This is the raised left side of a toy tipper's load bed. It keeps loose cargo in and steadies the tall front wall, which a lifting cylinder loads with 20 N mm in bending.

Datum: x 0 at the front wall's rear face, x rearward; z 0 at the rim of the low tray side; y 0 at that side's inner face. The tray side reaches 25 mm below the rim and runs to x 125. The front wall rises to z 50. A corner brace lies on the tray side's inner face as far as x 25 and ends 0.5 mm below the rim. The outside should look clean, with no overlapping edges.

Cargo is 50 g, and it leaves over the open tail. The part posts flat and is fitted by pupils without tools. 10,000 are needed each year.

To steady the wall, the panel has to hold it over its full free height. A front tab, 8 mm wide and 50 mm high, therefore folds inward and glues to the wall's rear face. The panel then works as a gusset in its own plane, where even 0.5 mm card is stiff.

A second tab, 8 mm deep, continues straight down inside the tray side, so no edge overlaps outside. It begins at x 25.5, behind the brace, and slants to full depth by x 33.5. Started further forward, it would ride up on the brace.

The top runs level for 2 mm beside the crease, then falls from 50 mm at the wall to 25 mm at the tail, x 125. The outline, including both tabs, is die-cut in one stroke with its single crease.

CAD program (OpenSCAD, mm):

```openscad
// Left panel. The tapered side; it is glued inside the tray side and the front wall.
// Drawn lying on its outer face, with its origin at the brief's datum; but here x runs up, y rearward and z inward.

$fn = 96;

GRID = 25;
MARGIN = GRID / 2;  // hole to cut edge
CARD = 0.5;
FOLD_R = CARD;  // inside a crease
FOLD_OUT = FOLD_R + CARD;
TO_FOLD = MARGIN + CARD;  // hole to the outer face beyond a crease
ALONG = 5;  // holes along the chassis, and along the body
WHEEL_D = 50;
AXLE_Z = WHEEL_D / 2;
DECK_Z = AXLE_Z + TO_FOLD;
FRONT_X = TO_FOLD;  // front face of the front wall, measured from the middle of the chassis
REAR_X = -(ALONG - 1) * GRID - MARGIN;
UNDER_Z = DECK_Z + CARD;  // underside of the load bed's floor
FLOOR_Z = UNDER_Z + CARD;
ROW_Z = FLOOR_Z + TO_FOLD;  // lowest row of holes
RIM_Z = ROW_Z + MARGIN;
WALL_ROWS = 3;
TOP_Z = ROW_Z + (WALL_ROWS - 1) * GRID + MARGIN;
BED_L = FRONT_X - CARD - REAR_X;
PANEL_FRONT_H = TOP_Z - RIM_Z;
PANEL_REAR_H = 25;
PANEL_LAND = 2;  // level top beside the crease
PANEL_TAB = 8;  // glue tabs
CORNER_BRACE_FLAT = FRONT_X - 2 * CARD + MARGIN;
PANEL_TAB_START = CORNER_BRACE_FLAT + 2 * CARD;
PANEL_OUTLINE = [
    [PANEL_FRONT_H, PANEL_LAND],
    [PANEL_REAR_H, BED_L],
    [-PANEL_TAB, BED_L],
    [-PANEL_TAB, PANEL_TAB_START + PANEL_TAB],
    [0, PANEL_TAB_START],
    [0, PANEL_LAND]
];

// Points of an arc about the centre of the crease
function crease_arc(r, start, end) =
    let (steps = $fn / 4)
    [for (i = [0 : steps])
        let (a = start + (end - start) * i / steps)
        [FOLD_OUT + r * cos(a), FOLD_OUT + r * sin(a)]];

// A crease in section: the outer corner at the origin, one leg along x and the other along y.
module angle_section(flat, upright) {
    polygon(concat(
        crease_arc(FOLD_OUT, 180, 270),
        [[flat, 0], [flat, CARD]],
        crease_arc(FOLD_R, 270, 180),
        [[CARD, upright], [0, upright]]
    ));
}

union() {
    // Front tab, with its crease
    rotate([90, 0, 90])
        linear_extrude(height = PANEL_FRONT_H)
            angle_section(PANEL_LAND, PANEL_TAB);

    linear_extrude(height = CARD)
        polygon(PANEL_OUTLINE);
}
```
